Design the piece that carries an operator's console on the end of a shaft.

The shaft is 59.92 mm in diameter and horizontal. Its end stops 3 mm short of the console's flat steel side, which stands square to it. A 12.2 mm hole goes across the shaft, upright, 60 mm from the console's side. The console must stay level, and must come off the shaft with one bolt.

The console stretches 325 mm beyond that side. Assume somebody leans on its far end with 1 kN, as much as 190 mm off the shaft's axis. The shaft is free of other parts for 150 mm from the console. The console's side is weldable mild steel, and everything stands outdoors. One per machine, sixty a year.

A plain sleeve, welded to the console's side and pushed over the shaft, is enough. It is turned from tube in S235, which welds to the console without preheating.

Length matters most. A person on the far end acts 385 from the middle of the sleeve, which is 385 Nm. At 120 long the sleeve grips 117 of shaft, and the couple inside it is about 5 kN, an easy load for these faces. A short collar would rock and wear bell-mouthed.

The bore is 60, which is 0.08 over the shaft, so as turned it slides on by hand. The weld can draw it in at the console's end, and a coat of paint would fill the gap. So ease the bore back to 60 after welding, keep paint out of it, and grease it before it goes on, or it will rust onto the shaft. The outside is 82, leaving a wall of 11 for the weld and for the cross bolt to bear in.

One M12 bolt through a 12.2 hole at mid-length locks turning and sliding together. The off-axis load makes 190 Nm, or 3.2 kN at each side of the 60 mm shaft. The hole is a close fit, but not free of play: with 0.2 in the sleeve and 0.2 in the shaft, the console can turn about 0.3° each way, or 1.1 mm at 190 off the axis. That keeps it level, but it can rattle a little. Both ends have 1 mm lead-ins.

CAD program (build123d, mm):

```python
"""Console hub, from the sleeve's middle. Z runs along the shaft, with the console's side at Z = -60; X points up in the machine."""

from build123d import *

FITTED = {12: 12.2, 16: 16.5, 24: 24.5}  # for bolts whose shank carries the load
PIVOT_D = 60
CONSOLE_BOLT_U = -415
CONSOLE = (220, 205, 325)
CONSOLE_U = -800


def rod(d, start, way, length, mode=Mode.ADD):
    with Locations(Plane(start, z_dir=way)):
        Cylinder(d / 2, length, align=(Align.CENTER, Align.CENTER, Align.MIN), mode=mode)


def drill(d, start, way, depth):
    rod(d, start, way, depth, Mode.SUBTRACT)


def turned(*profile, mode=Mode.ADD):
    """Revolves corners (diameter, z) about Z; a third number rounds that corner."""
    face = Face(Wire.make_polygon([(c[0] / 2, 0, c[1]) for c in profile]))
    for d, z, radius in (c for c in profile if len(c) > 2):
        face = face.fillet_2d(radius, [face.vertices().sort_by_distance((d / 2, 0, z))[0]])
    revolve(face, Axis.Z, mode=mode)


WEST = (-1, 0, 0)


def make_sleeve(outside, bore, length, lead=1):
    """A plain ring about its middle, with lead-ins."""
    z = length / 2
    with BuildPart() as sleeve:
        turned((bore, lead - z), (bore + 2 * lead, -z), (outside - 2 * lead, -z), (outside, lead - z), (outside, z - lead), (outside - 2 * lead, z), (bore + 2 * lead, z), (bore, z - lead))
    return sleeve.part


CONSOLE_HUB_D, CONSOLE_HUB_L = 82, 2 * (CONSOLE_BOLT_U - CONSOLE_U - CONSOLE[2])

with BuildPart() as hub:
    add(make_sleeve(CONSOLE_HUB_D, PIVOT_D, CONSOLE_HUB_L))
    drill(FITTED[12], (CONSOLE_HUB_D / 2, 0, 0), WEST, CONSOLE_HUB_D)

result = hub.part
```
